- Job: hold the tube that carries an operator's screen outside a portal, by joining it to the portal's top rail.
- Datum: the rail's axis. The rail is a 90 mm square stainless tube on edge, with 7 mm corners.
- The screen's tube is 54 mm in diameter and crosses at right angles, its axis 114 mm above the datum. It runs straight from 50 mm inside to 180 mm outside the rail's axis, then bends down to the screen, 430 mm out.
- An upright end plate closes the tube from 50 to 58 mm inside, between 64 and 208 mm up. One edge of it is flush with the tube's flank.
- Load: 450 N down at the screen, 122 mm sideways from that flank. Or, when someone leans on the screen, 250 N level along the rail, 560 mm below the datum, with the screen's own 200 N tipping the same way.
- Hosed nightly, so no pockets.
- 12 a year.

The tube passes 26 mm above the rail, so something must bridge that gap and resist tipping both ways. One upright plate against the tube's flank does it, laser-cut from 12.7 mm 304 so that it welds to both.

Its underside has a right-angled notch that sits astride the rail and lands on both sloping faces, with about 49 mm on each. The notch sets the plate's height and its place across the rail. Its place along the rail is measured, and a square holds it upright while it is tacked.

A sharp root would leave a 2.9 mm hole over the rail's rounded corner, where wash water would stay. The notch's root therefore has a radius of 6.5 mm, which leaves a gap of 0.2 mm that the weld can close.

The plate runs from 140 mm outside the axis to 58 mm inside, flush with the end plate. Its face lies against the tube's flank as far as 88 mm outside the axis, which leaves the tube a free lever of 342 mm.

Both loads bend the plate across its thickness, and the 98 mm that land on the rail are its weakest section. Pressing down makes 450 × 128 / 2,630 = 22 MPa. Leaning is worse, with (250 × 620 + 200 × 128) / 2,630 = 68.7 MPa. The screen hangs 430 mm out, so its load also bends the plate edgeways, over the 79 mm that the notch spans. That adds 450 × 430 / 13,200 = 15 MPa when it is pressed down, and 200 × 430 / 13,200 = 6.5 MPa when it is leaned on. Leaning twists the plate too, with a shear of 3 × 250 × 430 / (98 × 12.7²) = 20.4 MPa.

Together, leaning makes √(75.2² + 3 × 20.4²) = 83 MPa, against a yield of about 205. A plate of 7.94 mm, as thick as the end plate, would reach 206 MPa, which is the yield itself. The extra thickness lies on the side away from the tube. It still needs a test.

The model, in build123d:

```python
"""Arm cheek. x runs inward across the rail and y up, with the rail's axis at x = -1150, y = 2038; the face at z = LUG lies against the tube."""

import math
from build123d import *

LUG = 7.94
THICK = 12.7   # of the cheek; at LUG it would yield when someone leans on the screen
NOTCH_R = 6.5   # just under the rail's corner, so that the weld closes the root
POST = 90
POST_X = 1150
RAIL_Z = 2038
ARM_END = -1100


def outline(points, plane=Plane.XY):
    """A face through corners (u, v); a third size rounds that corner."""
    with BuildSketch(plane) as sketch:
        with BuildLine():
            Polyline(*[p[:2] for p in points], close=True)
        make_face()
        for u, v, radius in [p for p in points if len(p) > 2]:
            fillet(sketch.vertices().sort_by_distance((u, v, 0))[0], radius)
    return sketch.sketch


def prism(sketch, amount, way=(0, 0, 1), mode=Mode.ADD):
    extrude(sketch, amount, dir=way, mode=mode)


apex, low, end = RAIL_Z + POST / math.sqrt(2), RAIL_Z + 24, ARM_END + LUG
with BuildPart() as cheek:
    prism(outline([(-1290, low, 4), (-POST_X - apex + low, low), (-POST_X, apex, NOTCH_R), (-POST_X + apex - low, low), (end, low + 20), (end, 2222),
                   (-1212, 2222, 8), (-1238, 2150, 8), (-1290, 2124, 8)], Plane.XY.offset(LUG - THICK)), THICK)

result = cheek.part
```
